An underwater inspection vehicle of 34.5 kg stands on a skid. This part is the upright wall along one side of it, and joins the skid's floor to the frame above. Lengths run from the middle, plus aft; heights are from the ground.

- Floor: its folded lip lies on the inner face, up to height 49, over ±195 mm. M5 screws at ±60 and ±170, height 39.
- Frame: two struts, 12 mm thick, stand on the outer face at ±145, from height 100 up. Two M5 screws each, at heights 108 and 124.
- Lamp: one M5 screw at -180, height 120.
- Cables, 6 mm: the tether's two leads on the left side and a lamp's on the right pass through the wall between -95 and -55, at heights 67 to 108.
- Thruster outlets overhang the inner face from height 150.
- Load: 170 N down each strut when the vehicle is set down hard.
- At least 30% of the face open to sideways flow.
- Sea water, knocks against concrete; little weight under water.
- 40 a year.

The wall takes knocks and sea water but little load, so I cut it from 12 mm HDPE sheet on the router. It can't corrode and is slightly lighter than water. A strut's 170 N on two screws presses 85 / (5 x 12) = 1.4 MPa into the holes, which HDPE bears easily.

The plate is 450 mm long and runs from height 20 to 135, under the thruster outlets. Windows open about 35% of it. All four start at height 56, so a 36 mm band stays whole behind the floor's lip and its screws.

The two middle windows rise to 115. The cables pass through the front one, at least 7 mm from its edges. The end ones stop at 92, because the strut and lamp screws need solid plate above them. Posts of 16 mm stand between the windows. Their corners have 8 and 12 mm radii, which a 10 mm cutter can follow, and the outer corners are rounded so that they slide off obstacles.

The part in CadQuery (millimetres):

```python
"""Skid side. Lies in its sheet: x runs aft from the middle, y up from the ground."""

import cadquery as cq

CLEAR = {2: 2.4, 2.5: 2.9, 3: 3.4, 4: 4.5, 5: 5.5, 6: 6.6}
SKID_Y = 225
SIDE_LOW = 20
SIDE_TOP = 135
PLATE = 12
LIP_SCREW_Z = 39
LIP_SCREWS = (-170, -60, 60, 170)
HOOP_Y = 145
STRUT_SCREWS = (108, 124)
LOWER_LAMP_Y = -180
LOWER_LAMP_Z = 120
SIDES = (-1, 1)


def windows(x0, x1, y0, y1, radius):
    """A pair of rounded windows, one on each side of the middle."""
    sketch = (
        cq.Sketch()
        .push([(s * (x0 + x1) / 2, (y0 + y1) / 2) for s in SIDES])
        .rect(x1 - x0, y1 - y0)
        .reset()
        .vertices()
        .fillet(radius)
        .reset()
    )
    return cq.Workplane("XY").placeSketch(sketch).extrude(PLATE)


holes = (
    [(y, LIP_SCREW_Z) for y in LIP_SCREWS]
    + [(s * HOOP_Y, z) for s in SIDES for z in STRUT_SCREWS]
    + [(LOWER_LAMP_Y, LOWER_LAMP_Z)]
)

side = (
    cq.Workplane("XY")
    .center(0, (SIDE_LOW + SIDE_TOP) / 2)
    .rect(2 * SKID_Y, SIDE_TOP - SIDE_LOW)
    .extrude(PLATE)
    .edges("|Z and <Y")
    .fillet(12)
    .edges("|Z and >Y")
    .fillet(24)
    .cut(windows(8, 122, 56, SIDE_TOP - 20, 12))
    .cut(windows(138, 205, 56, 92, 8))
    .faces(">Z")
    .workplane(origin=(0, 0, PLATE))
    .pushPoints(holes)
    .hole(CLEAR[5])
)

result = side
```
